- Shell of an above-knee leg prosthesis. It passes the wearer's weight from a lined stump to the leg's tube. 200 a year.
- Datum: centre of its underside, on the tube's axis; z up.
- Below: a flat adapter plate, 74 mm across, with four M6 screws on a 36 mm square. They pull on a metal dish bonded inside.
- Stump: from z = 24, 70 mm round, to 155 by 140 mm at z = 144. A foam lining made to measure fills the space between. The seat bone sits at z = 170, inner rear.
- Hip outline at z = 238: 117 mm front, 98 back, 89 outer, 85 inner.
- Outer side: belt pivot at z = 306, 7 mm forward; release slide at z = 229, 21 mm forward. A strap stud sits on the front, at z = 260, 29 mm to the outer side. All three use M4 nuts with 15 mm flanges. A 3 mm pin, 19 mm below the slide's screw, keeps the slide's rail from turning.
- Air valve, 10 mm barrel, at z = 30, front inner.
- Outside: a foam cover, taped on from z = 63 to 90, and a stocking 0.8 mm thick drawn over it.
- Load: 1000 N with 100 N m at the base; belt 150 N. Sweat.

One shell has to serve many stumps, since the lining does the fitting, so I mould it in glass-filled nylon and lacquer it. Above z = 238 the outer wall leans in, by 17 mm at its top, and a one-piece core could not be drawn. The core must be split, with a middle piece that comes out first and lets the others move inward. The wall is 4 mm. The base starts as a cone flaring 25 degrees, which gives the bonded dish a wall to hold as well as a floor. Above the dish the ring has about 41 mm radius, and the full load gives 6.2 MPa along the sloping wall.

A short stump resists tipping poorly, so the outer wall climbs to z = 356. The inner edge stays at about 160 and runs level over 72 degrees at the inner rear, where the seat bone's support goes. The edge rolls 2.4 mm outward, and about 4.4 mm at the inner front, into a rounded bead, so that no sharp rim meets skin.

The wall is curved, and a flange would rock on it. Each M4 nut therefore gets a 14 mm flat pad outside and a flat pocket inside, 4.4 mm apart. The flanges are 1.2 mm thick and stand about 1 mm proud of the inner wall, above the lining, where the hip presses on them. Pockets deep enough to hide them would leave only 3 mm between the flats, just where the belt pulls. So once the nuts are bonded in, I have a 40 mm patch of soft 2 mm leather, pared thin at its rim, glued over each with contact cement. It makes a soft rise of about 3 mm, and can be peeled off and renewed when sweat has hardened it. Holes of 6.6 mm pass the base screws, and one of 10.2 mm takes the valve.

The part in CadQuery (millimetres):

```python
"""Socket.

The centre of its underside, the brief's datum, is at (0, 0, 632) here. z is up, the front is -x and the outer side is -y.
Angles round the leg: 0 is the front, 90 the outer side, 180 the back, 270 the inner side.
"""

import math
import cadquery as cq

LEG = [
    (125, -35, 50, 34, 34), (160, -35, 48, 33, 33), (210, -39, 48, 37, 37), (265, -46, 53, 43, 43),
    (320, -51, 66, 52, 52), (370, -56, 72, 55, 55), (420, -61, 65, 55, 55), (465, -71, 54, 55, 55),
    (505, -79, 48, 56, 56), (555, -82, 54, 62, 62), (610, -91, 65, 71, 69), (665, -97, 72, 78, 73),
    (715, -99, 71, 80, 73), (750, -96, 70, 78, 75), (790, -103, 77, 83, 80), (830, -113, 90, 87, 84),
    (870, -117, 98, 89, 85), (910, -114, 98, 88, 84), (950, -107, 89, 81, 78), (990, -87, 68, 69, 64),
]
AROUND = [270 + 6 * k for k in range(60)]
KNIT = 0.8  # the stocking's thickness
SOCKET_Z, SOCKET_BASE_R, SOCKET_FLOOR, FLOOR_BLEND, BOWL = 632, 37, 4, 2.5, 160  # the bowl under the cover
BASE_FLARE, BASE_ROUND, BASE_RISE = 25, 16, 45  # it starts as a round cone, which passes into the bowl over the rise
SOCKET_WALL = 4
BRIM = [(0, 924, 0), (30, 977, 0), (60, 988, 0), (90, 981, 0), (120, 949, 0), (150, 881, 0), (180, 839, 0), (210, 800, 0), (240, 792, 0), (270, 790, 2), (300, 804, 2), (330, 831, 1)]
BEAD = [(14, 0), (11.5, 0.3), (9, 1.2), (5.6, 2.1), (2.2, 2.4), (0.6, 1.8), (0, 0.2), (0.6, -1.4), (2.2, -2), (5.6, -2.1), (9, -2.9), (11.5, -3.7), (14, -4)]
BRIM_Z, SHELF_ANGLE, LEVEL_SPAN, LEVEL_FADE = 792, 225, 72, 31  # the edge is level at the inner rear, over so many degrees
BOLT_SQUARE = 36  # four-hole socket adapter, M6 on a 36 mm square
VALVE_AT = (662, 315)
VALVE_GLUE = 0.2
SEAT_D, SEAT_GRIP, SEAT_SLOPE = 14, 4.4, 3.5  # flat seats for the three sleeve nuts, whose flanges get a leather patch glued over them inside
NUT_HOLE_D, VALVE_HOLE_D, PLATE_HOLE_D, END_HOLE_D = 6.1, 10.2, 6.6, 10.2
NUT_FLANGE_D = 15
TAB_AT, TAB_SLANT, TAB_LIFT, TAB_PIVOT = (939, 96), 45, 1.2, (-5, -7)
BELT_BENDS = [(30, -10, 0, 40, 150), (156, -32, 27, 39, 62), (208, 6, 54, 39, 92), (276, 63, 29, 69, 64), (349, 124, 41, 40, 40)]  # behind the socket
BELT_END, BELT_END_HEADING = (437, 194), 42
STRAP_LIFT = 7
STRAP_BENDS = [(-193, 0, -13, 45, 69), (-119, 0, -1, 44, 46), (62, 0, -2, 73, 34), (118, 0, -8, 43, 100)]
STUD_U = 124
PIVOT_WASHER_T = 1
CORD_ANGLE = 84
SLIDE_Z = 861
SLIDE_LIFT = 2
SLIDE_LEAN = 5
RAIL_T = 2.5
CHANNEL_DEPTH = 1
RAIL_PIN_Y = -19
RAIL_PIN_HOLE_D = 3.1
RAIL_PAD_D = 8


def blend(xs, rows, x):
    """The row at x, on smooth curves through the given rows."""
    k = min(max(sum(start <= x for start in xs) - 1, 0), len(xs) - 2)

    def slope(i):
        a, b = max(i - 1, 0), min(i + 1, len(xs) - 1)
        if i in (a, b):
            return [(q - p) / (xs[b] - xs[a]) for p, q in zip(rows[a], rows[b])]
        g, h = xs[i] - xs[a], xs[b] - xs[i]
        return [((m - p) / g * h + (q - m) / h * g) / (g + h) for p, m, q in zip(rows[a], rows[i], rows[b])]

    h = xs[k + 1] - xs[k]
    t = (x - xs[k]) / h
    return [(1 + 2 * t) * (1 - t) ** 2 * a + t * (1 - t) ** 2 * h * p + t * t * (3 - 2 * t) * b + t * t * (t - 1) * h * q
            for a, b, p, q in zip(rows[k], rows[k + 1], slope(k), slope(k + 1))]


def round_leg(table, angle):
    """The values of a table that runs once round the leg."""
    return blend([r[0] + turn for turn in (-360, 0, 360) for r in table], [r[1:] for r in table] * 3, angle % 360)


def ease(t):
    t = min(max(t, 0), 1)
    return t * t * (3 - 2 * t)


def toward(angle):
    return cq.Vector(-math.cos(math.radians(angle)), -math.sin(math.radians(angle)), 0)


STATIONS = [row[0] for row in LEG]
ROWS = [row[1:] for row in LEG]


def form(z, angle):
    """A point of the leg's outer form."""
    front, back, outer, inner = blend(STATIONS, ROWS, z)
    c, s = math.cos(math.radians(angle)), math.sin(math.radians(angle))
    return cq.Vector(front + (back - front) * (1 - c) / 2, -s * (outer if s > 0 else inner), z)


def normal(surface, z, angle):
    return (surface(z, angle + 0.5) - surface(z, angle - 0.5)).cross(surface(z + 0.5, angle) - surface(z - 0.5, angle)).normalized()


def level(surface, z, angle, out):
    """The point at height z that lies so far outside a surface."""
    n = normal(surface, z, angle)
    return surface(z, angle) + cq.Vector(n.x, n.y, 0) * (out / (1 - n.z ** 2))


def bowl(z, angle):
    """The socket's outside: the form of the hip, drawn in below to the round base."""
    base, rise = toward(angle) * SOCKET_BASE_R + cq.Vector(0, 0, z), z - SOCKET_Z
    cone = base + toward(angle) * (rise * math.tan(math.radians(BASE_FLARE)))
    cup = base + (level(form, z, angle, -KNIT) - base) * (1 - max(1 - rise / BOWL, 0) ** 2.2)
    return cone + (cup - cone) * ease((rise - BASE_ROUND) / BASE_RISE)


def on_socket(z, angle, out=0.0):
    """The place that touches the socket there: x level, y up the wall, z outward."""
    n = normal(bowl, z, angle)
    return cq.Location(cq.Plane(bowl(z, angle) + n * out, cq.Vector(0, 0, 1).cross(n), n))


def ring(point):
    points = [point(a) for a in AROUND]
    return cq.Wire.assembleEdges([cq.Edge.makeSpline(points + points[:1], parameters=list(range(len(AROUND) + 1)))])


def hull(*runs):
    """The solid inside runs of rings: each run is one smooth loft, and the ends are capped."""
    faces = [face for run in runs for face in cq.Solid.makeLoft(run).Faces() if face.geomType() != "PLANE"]
    for end in (runs[0][0], runs[-1][-1]):
        faces.append(cq.Face.makeFromWires(end))
    return cq.Solid.makeSolid(cq.Shell.makeShell(faces))


def polar(centre, angle, along):
    return centre[0] + along * math.cos(math.radians(angle)), centre[1] + along * math.sin(math.radians(angle))


def swept(bends, u, v):
    """For each bend that a point of the flat strap has entered: the bend, its direction, and the angle passed."""
    for bend in bends:
        way = cq.Vector(*polar((0, 0), bend[2], 1), 0)
        passed = cq.Vector(u - bend[0], v - bend[1], 0).dot(way) / bend[4]
        yield bend, way, min(max(passed, 0), math.radians(bend[3]))
        if passed < math.radians(bend[3]):
            return


def folded(bends, u, v, w):
    """Where the point u, v of a flat strap, w above its inner face, lies once it is bent."""
    point = cq.Vector(u, v, w)
    for bend, way, angle in reversed(list(swept(bends, u, v))):
        centre = cq.Vector(bend[0], bend[1], -bend[4])
        turn = cq.Location(centre, cq.Vector(-way.y, way.x, 0), math.degrees(angle))
        point = cq.Vector(*(turn * cq.Location(point - way * (angle * bend[4]) - centre)).toTuple()[0])
    return point


def on_strap(bends, u, v, w, heading=0):
    here = folded(bends, u, v, w)
    return cq.Location(cq.Plane(here, folded(bends, *polar((u, v), heading, 0.01), w) - here, folded(bends, u, v, w + 1) - here))


BELT = on_socket(*TAB_AT, TAB_LIFT) * cq.Location((0, 0, 0), (0, 0, 1), -TAB_SLANT)
BUCKLE = BELT * on_strap(BELT_BENDS, *BELT_END, 0, BELT_END_HEADING)
STRAP = BUCKLE * cq.Location((0, 0, STRAP_LIFT)) * on_strap(STRAP_BENDS, 0, 0, 0).inverse
STUD_FOOT = 1
PIVOT_SEAT = BELT * cq.Location((*TAB_PIVOT, 0))
STUD_SEAT = STRAP * on_strap(STRAP_BENDS, STUD_U, 0, -STUD_FOOT)
SLIDE_SEAT = on_socket(SLIDE_Z, CORD_ANGLE, SLIDE_LIFT) * cq.Location((0, 0, 0), (0, 0, 1), -SLIDE_LEAN)
VALVE_SEAT = on_socket(*VALVE_AT, VALVE_GLUE)
WASHER_SEAT = PIVOT_SEAT * cq.Location((0, 0, -PIVOT_WASHER_T))
RAIL_SEAT = SLIDE_SEAT * cq.Location((0, 0, CHANNEL_DEPTH - RAIL_T))
SEATS = [WASHER_SEAT, STUD_SEAT, RAIL_SEAT]


def at_shelf(angle, span, fade):
    """1 within a span about the shelf, and 0 beyond the fade."""
    return ease((span / 2 + fade - abs(angle % 360 - SHELF_ANGLE)) / fade)


def crest(angle):
    """Height and flare of the edge."""
    share = at_shelf(angle, LEVEL_SPAN, LEVEL_FADE)
    return [plain + (flat - plain) * share for plain, flat in zip(round_leg(BRIM, angle), (BRIM_Z, 0))]


def brim(angle, below):
    """Height and angle of the spot that lies so far below the edge, measured square to it."""
    z = crest(angle)[0]
    mm_a_degree = (bowl(z, angle + 0.5) - bowl(z, angle - 0.5)).Length
    slope = math.atan2(crest(angle + 6)[0] - crest(angle - 6)[0], 12 * mm_a_degree)
    return z - below * math.cos(slope), angle + below * math.sin(slope) / mm_a_degree


def bead_point(angle, below, out):
    return level(bowl, *brim(angle, below), out + crest(angle)[1] * ease((BEAD[0][0] - below) / (BEAD[0][0] - BEAD[4][0])))


def wall_rings(bottom, out):
    """Rings that are level at the base and rise to the foot of the rolled edge."""
    def spot(angle, t):
        z, turned_to = brim(angle, BEAD[0][0])
        return bottom + BOWL * t + (z - bottom - BOWL) * t ** 3, angle + (turned_to - angle) * t ** 3

    return [ring(lambda a: level(bowl, *spot(a, k / 24), out)) for k in range(25)]


FLOOR_Z = SOCKET_Z + SOCKET_FLOOR
CORNERS = [(x * BOLT_SQUARE / 2, y * BOLT_SQUARE / 2) for x, y in ((1, 1), (-1, 1), (-1, -1), (1, -1))]
FLOOR = cq.Location((0, 0, SOCKET_Z), (1, 0, 0), 180)
RAIL_PAD = RAIL_SEAT * cq.Location((0, RAIL_PIN_Y, 0))
SOCKET_HOLES = [*[(seat, NUT_HOLE_D) for seat in SEATS], (RAIL_PAD, RAIL_PIN_HOLE_D), (VALVE_SEAT, VALVE_HOLE_D),
                *[(FLOOR * cq.Location((x, y, 0)), PLATE_HOLE_D) for x, y in CORNERS], (FLOOR, END_HOLE_D)]


def socket_runs():
    """Up the outer wall, over the rolled edge, down the inner wall and round into the floor."""
    rise = FLOOR_BLEND * math.cos(math.radians(BASE_FLARE))
    outside, inside = wall_rings(SOCKET_Z, 0), wall_rings(FLOOR_Z + rise, -SOCKET_WALL)[::-1]
    bead = [outside[-1], *[ring(lambda a: bead_point(a, *spot)) for spot in BEAD[1:-1]], inside[0]]
    corner = [inside[-1], *[ring(lambda a: level(bowl, FLOOR_Z + rise * (1 - t) ** 2, a, -SOCKET_WALL) - toward(a) * (FLOOR_BLEND * t * t)) for t in (0.5, 1)]]
    return [outside, *[bead[k:k + 3] for k in range(0, len(bead) - 1, 2)], inside, corner]


def pad_cone(seat, d, depth=0):
    return cq.Solid.makeCone(d / 2 + SEAT_SLOPE, d / 2, SEAT_SLOPE).moved(seat * cq.Location((0, 0, -depth - SEAT_SLOPE)))


def outer_pads():
    return [*[pad_cone(seat, SEAT_D) for seat in SEATS], pad_cone(RAIL_PAD, RAIL_PAD_D)]


def nut_rooms():
    return [pad_cone(seat, NUT_FLANGE_D + 1, SEAT_GRIP) for seat in SEATS]


def peg(place, d, length):
    """A hole's cutter, from 1 above its seat down."""
    return cq.Solid.makeCylinder(d / 2, length).moved(place * cq.Location((0, 0, 1 - length)))


socket = cq.Workplane(obj=hull(*socket_runs()))
for pad in outer_pads():
    socket = socket.union(pad)
for room in nut_rooms():
    socket = socket.cut(room)
for place, d in SOCKET_HOLES:
    socket = socket.cut(peg(place, d, SOCKET_WALL + 2.5))

result = socket
```
